The body of this drone hangs on two upright lengthwise frames, 97.5 mm either side of the middle. Design one pattern for both; 120 a year.

Datum: x forward from the rotors' middle, z up from the floor.
- Front and rear cross frames, 3 mm thick, have their near faces at x 209 and −195.
- The body's skins bond along the top and bottom edges (surface supplied).
- Carbon tubes cross at (42, 352), 22 mm, and (−110, 346), 10 mm.
- A 3 mm tray lies at z 321 to 324, and a 3 mm upright cross frame at x 29.5.
- Two 3 mm rib strips end here at (−37, 349) and (160, 346).
- Landing-gear pads, 46 mm long with their tops at z 321, sit at x −131 and 167. Each has a bracket with three M3 holes, 14 mm apart, at z 331.5. Two M5 holes open in each pad's top, centred on the frame's outer face.
- A boom's socket and its lead arrive at the rear end, z 339.
- Power, signal and pitot lines pass through.

Worst load: 353 N upward on one pad.

This frame is where tray, spars, skins and landing gear meet, so accurate openings matter more than strength. Laser-cut 3 mm aircraft plywood gives them all in one cut, glues well to its neighbours and is light. The plate is flat and plain on both faces, so one pattern serves both sides.

Tabs 12 mm high at both ends enter the cross frames. Mortises with 0.2 mm of play take the tray's three 30 mm tabs, the cross frame and the rib strips, so the body lines itself up while the glue sets. The tubes' holes have 0.2 mm of play too.

Two notches in the lower edge let the gear pads bear upward on the wood: 353 N on 46 × 3 mm, less half of each of the pad's two 5 mm holes, is 3.0 MPa. The bracket bolts above them have 3.2 mm holes. A 16 mm high notch at the rear end clears the boom's socket and lead. Three of the four round-ended slots pass the other lines.

The model, in CadQuery:

```python
"""Side frame. Tray, spar frame and combs are tabbed into it. The cross beams' pads bear in its notches, and their brackets are bolted above them.

It lies flat: x runs forward, the aircraft's z runs along y, and the plate's middle plane is at z = 0.
"""

import math
import cadquery as cq

SKIN = 1.2
PLY = 3
TAB, TAB_PLAY = 12, 0.2  # plywood pieces find their places by tabs in mortises
BOND = 0.15
RIM_BOND = 0.19
CHORD_Z = 339
ROOT_Y = 338
NOSE_SEAM_X = 212
BODY_ROWS = (
    (0, 390, -340, 106, -50, 112, -20, 1),
    (40, 376, -337, 102, -48, 110, -18, 1),
    (70, 345, -330, 95, -43, 107, -12, 0.9),
    (92, 305, -321, 86, -38, 103, 0, 0.7),
    (112, 252, -308, 73, -32, 96, 15, 0.5),
    (130, 211, -294, 60, -28, 88, 30, 0.3),
    (150, 195, -275, 49, -24, 80, 45, 0.15),
    (180, 187, -248, 42, -20, 75, 60, 0.05),
    (230, 186, -216, 40, -16, 74, 72, 0),
    (280, 188, -199, 40, -14, 74, 74, 0),
    (ROOT_Y, 190, -193, 40, -14, 74, 74, 0),
)
LEGS = {"rear": ((-70, -38), (-154, -108)), "front": ((229, 256), (144, 190))}  # rear and front edge at the knee, and at the tab
BEAM_X = [sum(top) / 2 for _, top in LEGS.values()]
SPAR = (42, 352)
SPAR_D = 22
REAR_SPAR = (-110, 346)
REAR_SPAR_D = 10
SIDE_FRAME_Y = 97.5
REAR_FRAME_X = -196.5
COMBS, COMB_STEPS = ((-37, 349), (160, 346)), (18, 12, 6)  # x and z of the strips whose shoulders space the body's ribs, and their heights
TRAY_Z = 321
TRAY_TABS = (-70, 0, 100)
TRAY_TAB_L = 30
BEAM_PAD_W = 46
BRACKET_BOLTS = (-14, 0, 14)
BRACKET_BOLT_Z = 10.5


def spaced(start, end, count):
    return [start + (end - start) * k / count for k in range(count + 1)]


def bending(rows):
    """Second derivatives of the fair curves (natural splines) through each column of the rows."""
    steps = [b[0] - a[0] for a, b in zip(rows, rows[1:])]
    columns = []
    for c in range(1, len(rows[0])):
        rates = [(b[c] - a[c]) / h for a, b, h in zip(rows, rows[1:], steps)]
        carry, value = [0.0], [0.0]
        for g, h, p, q in zip(steps, steps[1:], rates, rates[1:]):
            pivot = 2 * (g + h) - g * carry[-1]
            value.append((6 * (q - p) - g * value[-1]) / pivot)
            carry.append(h / pivot)
        second = [0.0]
        for k, v in zip(carry[::-1], value[::-1]):
            second.append(v - k * second[-1])
        columns.append(second[::-1])
    return columns


def both_sides(rows):
    return (*((-r[0], *r[1:]) for r in rows[:0:-1]), *rows)


BODY = both_sides(BODY_ROWS)
BODY_BENDING = bending(BODY)


def row_at(station):
    """The body's sizes at a station between the rows."""
    k = sum(r[0] <= station for r in BODY) - 1
    step = BODY[k + 1][0] - BODY[k][0]
    b = (station - BODY[k][0]) / step
    a = 1 - b
    return [a * low + b * high + ((a ** 3 - a) * m[k] + (b ** 3 - b) * m[k + 1]) * step ** 2 / 6
            for low, high, m in zip(BODY[k][1:], BODY[k + 1][1:], BODY_BENDING)]


def foil_height(x, y, side):
    """Height of the body's back (side 1) or belly (side -1). Its trailing edge is two skins and a glue line thick."""
    nose, tail, back, belly, back_x, belly_x, share = row_at(y)
    crest, crest_x = (back, back_x) if side > 0 else (belly, belly_x)
    if x < crest_x:
        edge = side * (SKIN * (1 - 0.1 * share ** 2 * (side > 0)) + RIM_BOND / 2)
        t, reflex = (crest_x - x) / (crest_x - tail), 0.5 + share * (-0.5 if side > 0 else 0.9)
        return CHORD_Z + crest + (edge - crest) * t * t * (1 + reflex * (1 - t))
    round_nose = math.sqrt(max(1 - ((x - crest_x) / (nose - crest_x)) ** 2, 0))
    point = (1 - share) * (1 - (back - belly) / 2 / abs(crest)) + share * (0.45 if side > 0 else 0.32)
    return CHORD_Z + crest * round_nose * (1 - point + point * round_nose)


def skin_point(y, u, side):
    """A point (x + z * 1j) of the back or belly, from the leading edge (u = 0) to the trailing edge (u = 1)."""
    nose, tail = row_at(y)[:2]
    x = nose + (tail - nose) * (1 - math.cos(u * math.pi / 2))
    return complex(x, foil_height(x, y, side))


def sunk(y, u, side, depth):
    """The point that lies a depth under a skin, in the plane of its station."""
    along = skin_point(y, u + 1e-4, side) - skin_point(y, u - 1e-4, side)
    inward = along / abs(along) * 1j * side
    drift = ((skin_point(y + 0.2, u, side) - skin_point(y - 0.2, u, side)) / inward).real / 0.4
    return skin_point(y, u, side) + inward * depth * math.hypot(1, drift)


def skin_height(x, y, side, depth):
    """Height of the face that lies a depth under the body's back or belly."""
    nose, tail = row_at(y)[:2]
    above = x
    for _ in range(5):
        u = max(math.acos(min(1 - (nose - above) / (nose - tail), 1)) * 2 / math.pi, 0.001)
        found = sunk(y, u, side, depth)
        above += x - found.real
    return found.imag


FRONT_FRAME_X = NOSE_SEAM_X - PLY / 2


def rib_edge(y, rear, front, side):
    """Points (x, z) of a rib's upper or lower edge, a glue line inside the skin."""
    shares = [(1 - math.cos(t)) / 4 + t / math.pi / 2 for t in spaced(0, math.pi, 28)]
    return [(x, side * min(side * skin_height(x, face_y, side, SKIN + BOND) for face_y in (y - PLY / 2, y + PLY / 2)))
            for x in (rear + (front - rear) * t for t in shares)]


def mortise(x, y, length, height):
    return x, y, length + TAB_PLAY, height + TAB_PLAY


SPAR_HOLES = [(*SPAR, SPAR_D + 0.2), (*REAR_SPAR, REAR_SPAR_D + 0.2)]
POWER_WAY = (149, 402, 44, 14)
SIGNAL_WAY = (38, 403, 40, 10)
HOSE_WAY = (90, 335, 30, 10)
SPAR_FRAME_X = SPAR[0] - SPAR_D / 2 - PLY / 2 - 0.05
BRACKET_HOLES = [(x + along, TRAY_Z + BRACKET_BOLT_Z) for x in BEAM_X for along in BRACKET_BOLTS]
FRONT_TAB_Z = 356
REAR_TAB_Z = 362
SPAR_FRAME_TAB = (331, 8)


def comb_mortises(step):
    return [mortise(x, z, PLY, COMB_STEPS[step]) for x, z in COMBS]


upper, lower = (rib_edge(SIDE_FRAME_Y, REAR_FRAME_X + PLY / 2, FRONT_FRAME_X - PLY / 2, side) for side in (1, -1))
notches = [*((x, TRAY_Z - 15, BEAM_PAD_W + 2 * BOND, 30) for x in BEAM_X), (REAR_FRAME_X, CHORD_Z, 44, 16)]
mortises = [*(mortise(x, TRAY_Z + PLY / 2, TRAY_TAB_L, PLY) for x in TRAY_TABS), mortise(SPAR_FRAME_X, SPAR_FRAME_TAB[0], PLY, SPAR_FRAME_TAB[1]), *comb_mortises(2)]

plate = (
    cq.Workplane("XY", origin=(0, 0, -PLY / 2))
    .spline(upper)
    .lineTo(*lower[-1])
    .spline(lower[::-1])
    .close()
    .extrude(PLY)
    .pushPoints([(FRONT_FRAME_X - 1, FRONT_TAB_Z), (REAR_FRAME_X + 1, REAR_TAB_Z)])
    .rect(PLY + 2, TAB)
    .extrude(PLY)
)

for x, y, d in SPAR_HOLES:
    plate = plate.pushPoints([(x, y)]).circle(d / 2).cutBlind(PLY)
plate = plate.pushPoints(BRACKET_HOLES).circle(3.2 / 2).cutBlind(PLY)

# slots with round ends
for x, y, length, height in (POWER_WAY, SIGNAL_WAY, HOSE_WAY, (176, 374, 40, 24)):
    slot = cq.Workplane("XY").box(length, height, PLY).edges("|Z").fillet(min(min(length, height) / 2 - 0.5, 10))
    plate = plate.cut(slot.translate((x, y, 0)))

for x, y, length, height in [*notches, *mortises]:
    plate = plate.pushPoints([(x, y)]).rect(length, height).cutBlind(PLY)

result = plate
```
